Mains and signal connectors of a lab instrument need a panel at the back of its housing. Coordinates are (y, z), with z from the bench and y from the instrument's centre line, in mm.
- Outer face at x 120. Two cheeks of the housing stand just outside it, from y −102 and 65 outward. The opening in the wall beyond reaches up to z 66, and the deck down to z 76.5.
- The floor's top is at z 7.2, with 3.4 mm holes for screws from below at x 111.5, y −90 and 8.
- Fixed by the circuit board: a D-sub socket at (−17, 21.9), cut-out 28.8 × 11.4, screws 33.3 apart; a terminal strip 47.7 × 8.6 at (37.5, 19.9).
- To be placed freely: snap-in mains inlet (27 × 45), switch (19.2 × 12.9) and low-voltage socket (18 × 18), and an M4 earth stud.
- Plugs are pushed in and pulled by hand. Spills may reach it.
- 2,500 a year.

Five rectangular openings in a flat face call for laser-cut sheet: 1.21 mm steel, painted, with the earth contact masked.

The panel spans y −104 to 67, so it overlaps the housing's cheeks, which hold it when a plug is pulled. Its top, at z 72, stands 6 mm higher than the opening and leaves a gap of 4.5 mm under the deck. A foot folded inward lies on the floor, takes the two screws in clinch nuts and resists the push.

The board fixes the D-sub and the terminals, which leaves the space beyond y −36. The tall inlet stands at y −56. The switch sits above the low-voltage socket at y −86.5, so the three units share a block 54 mm wide. At least 7 mm of steel stays between neighbouring cut-outs. The D-sub's screws share one slot with its opening. The earth stud stands alone at y 0, z 52, well away from the mains tags.

The model, in FreeCAD:

```python
"""Rear panel, drawn in its own plane: x is the instrument's y, y its height above the bench, and z points out of the back, with the outer face at z = 0."""

import math
import FreeCAD as App
import Part
from FreeCAD import Vector


RECESS_Y = (-100, 63)
SHEET, BEND_R = 1.21, 1.21  # 18 gauge steel
TRAY_Z = 6
TRAY_TOP = TRAY_Z + SHEET
REAR_SCREWS = [(111.5, -90), (111.5, 8)]
CLINCH_HOLE = 4.2
M3_CLEAR = 3.4
BOARD = 1.6
REAR_X, REAR_TOP, REAR_FLANGE = 120, 72, 11.5
REAR_Y = (RECESS_Y[0] - 4, RECESS_Y[1] + 4)
INLET_AT, INLET_CUTOUT = (-56, 35.2), (27, 45)  # IEC 60320 C14 block
SWITCH_AT, SWITCH_CUTOUT = (-86.5, 52), (19.2, 12.9)
ARM_SOCKET_AT, ARM_SOCKET_CUTOUT = (-86.5, 28.5), (18, 18)
REMOTE_Y, REMOTE_RISE, REMOTE_SCREWS, REMOTE_CUTOUT = -17, 6.3, 33.3, (28.8, 11.4)  # D-sub DA-15, mounted from behind
TERMINAL_Y, TERMINAL_POLES, TERMINAL_PITCH, TERMINAL_HEIGHT = 37.5, 9, 5.08, 8.6
TERMINAL_WIDTH = TERMINAL_POLES * TERMINAL_PITCH + 2
MAIN_STANDOFF = 8
MAIN_Z = TRAY_Z + MAIN_STANDOFF
MAIN_TOP = MAIN_Z + BOARD
REAR_EARTH_AT = (0, 52)

REMOTE_AT = (REMOTE_Y, MAIN_TOP + REMOTE_RISE)
TERMINAL_AT = (TERMINAL_Y, MAIN_TOP + TERMINAL_HEIGHT / 2)
REAR_HEEL = TRAY_TOP + SHEET + BEND_R

CUT_Z, CUT_DEPTH = -SHEET - 0.5, SHEET + 1  # cutters pass through the sheet


def window(at, size):
    """Cutter for a rectangular cutout centred on a point."""
    corner = Vector(at[0] - size[0] / 2, at[1] - size[1] / 2, CUT_Z)
    return Part.makeBox(size[0], size[1], CUT_DEPTH, corner)


def slot(at, spacing, width):
    """Cutter for a slot along x, with the given distance between its end centres."""
    x, y = at
    a, r = spacing / 2, width / 2
    edges = [
        Part.LineSegment(Vector(x - a, y - r, CUT_Z), Vector(x + a, y - r, CUT_Z)).toShape(),
        Part.Arc(Vector(x + a, y - r, CUT_Z), Vector(x + a + r, y, CUT_Z), Vector(x + a, y + r, CUT_Z)).toShape(),
        Part.LineSegment(Vector(x + a, y + r, CUT_Z), Vector(x - a, y + r, CUT_Z)).toShape(),
        Part.Arc(Vector(x - a, y + r, CUT_Z), Vector(x - a - r, y, CUT_Z), Vector(x - a, y - r, CUT_Z)).toShape(),
    ]
    return Part.Face(Part.Wire(edges)).extrude(Vector(0, 0, CUT_DEPTH))


def folded():
    """Bent sheet seen on its edge."""
    def point(y, z):
        return Vector(REAR_Y[0], y, z)

    def bend(radius):
        angles = [math.radians(a) for a in (90, 135, 180)]
        return Part.Arc(*[point(REAR_HEEL + radius * math.cos(a), bend_z + radius * math.sin(a)) for a in angles]).toShape()

    bend_z = -SHEET - BEND_R
    flange_z = bend_z - REAR_FLANGE
    inside = TRAY_TOP + SHEET
    edges = [
        Part.makeLine(point(REAR_TOP, 0), point(REAR_HEEL, 0)),
        bend(BEND_R + SHEET),
        Part.makeLine(point(TRAY_TOP, bend_z), point(TRAY_TOP, flange_z)),
        Part.makeLine(point(TRAY_TOP, flange_z), point(inside, flange_z)),
        Part.makeLine(point(inside, flange_z), point(inside, bend_z)),
        bend(BEND_R),
        Part.makeLine(point(REAR_HEEL, -SHEET), point(REAR_TOP, -SHEET)),
        Part.makeLine(point(REAR_TOP, -SHEET), point(REAR_TOP, 0)),
    ]
    return Part.Face(Part.Wire(edges))


plate = folded().extrude(Vector(REAR_Y[1] - REAR_Y[0], 0, 0))

for at, size in ((INLET_AT, INLET_CUTOUT), (SWITCH_AT, SWITCH_CUTOUT), (ARM_SOCKET_AT, ARM_SOCKET_CUTOUT), (TERMINAL_AT, (TERMINAL_WIDTH + 1, TERMINAL_HEIGHT + 1))):
    plate = plate.cut(window(at, size))

remote = window(REMOTE_AT, REMOTE_CUTOUT)
corners = [e for e in remote.Edges if e.BoundBox.ZLength > CUT_DEPTH / 2]
plate = plate.cut(remote.makeFillet(2, corners))
plate = plate.cut(slot(REMOTE_AT, REMOTE_SCREWS, M3_CLEAR))

plate = plate.cut(Part.makeCylinder(4 / 2, CUT_DEPTH, Vector(*REAR_EARTH_AT, CUT_Z)))

for x, y in REAR_SCREWS:
    plate = plate.cut(Part.makeCylinder(CLINCH_HOLE / 2, SHEET + 0.2, Vector(y, TRAY_TOP - 0.1, x - REAR_X), Vector(0, 1, 0)))

result = plate.removeSplitter()
Part.show(result)
```
